- Job: holds a lens focus motor beside a camera on a robot arm.
- Standard 15 mm camera rod, so that the crew's own clamps fit.
- Datum: middle of the block that holds the rod. The block is 22 long, with a bore of 15.05 and a thumb screw that presses on the rod.
- The motor is 40 long, and its clamp holds the rod over the rear 26. Its rear face must be able to stand anywhere from 15 to 45 mm ahead of the datum, to suit different lenses. The camera plate under the block ends 14 ahead of the datum, and the motor hangs down in front of it.
- Load: the 350 g motor, up to 20 N in fast moves. It counts against the arm's payload.
- Clamped and moved daily; bare hands, damp stages.
- Numbers: 60 a year.

Daily clamping would scratch a coating, so the rod is bare stainless 304, polished. A tube of 15 × 12 weighs about 55 g at this length, where a solid bar would weigh about 150 g.

With the clamp at its furthest, the rod has to reach 45 + 26 = 71 mm ahead of the block's middle. A length of 110 gives 90 there, 19 more than this clamp needs, and 20 behind, so the rod passes right through the block and shows 9 mm at the back.

At that setting the motor's middle is about 54 mm from the block's front: 20 × 0.054 = 1.1 N m. Over the tube's 196 mm³ that is under 6 MPa, so the 1.5 mm wall is there for the thumb screw and the clamp more than for bending.

The tube is sawn to length, and its ends are chamfered 0.3 inside and out, so that clamps slide on and hands aren't cut.

CAD program (FreeCAD, mm):

```python
"""Short rod. It points forward along z; z = 0 is its rear end, 20 behind the middle of the block."""

import FreeCAD as App
import Part
from FreeCAD import Vector

ROD_D = 15
ROD_BORE = 12
SHORT_ROD = 110

ROD_BREAK = 0.3  # inside and out
length = SHORT_ROD

outer = ROD_D / 2
inner = ROD_BORE / 2

profile = Part.makePolygon([
    Vector(inner + ROD_BREAK, 0, 0),
    Vector(outer - ROD_BREAK, 0, 0),
    Vector(outer, 0, ROD_BREAK),
    Vector(outer, 0, length - ROD_BREAK),
    Vector(outer - ROD_BREAK, 0, length),
    Vector(inner + ROD_BREAK, 0, length),
    Vector(inner, 0, length - ROD_BREAK),
    Vector(inner, 0, ROD_BREAK),
    Vector(inner + ROD_BREAK, 0, 0),
])
tube = Part.Face(profile).revolve(Vector(0, 0, 0), Vector(0, 0, 1), 360)

result = tube
Part.show(result)
```
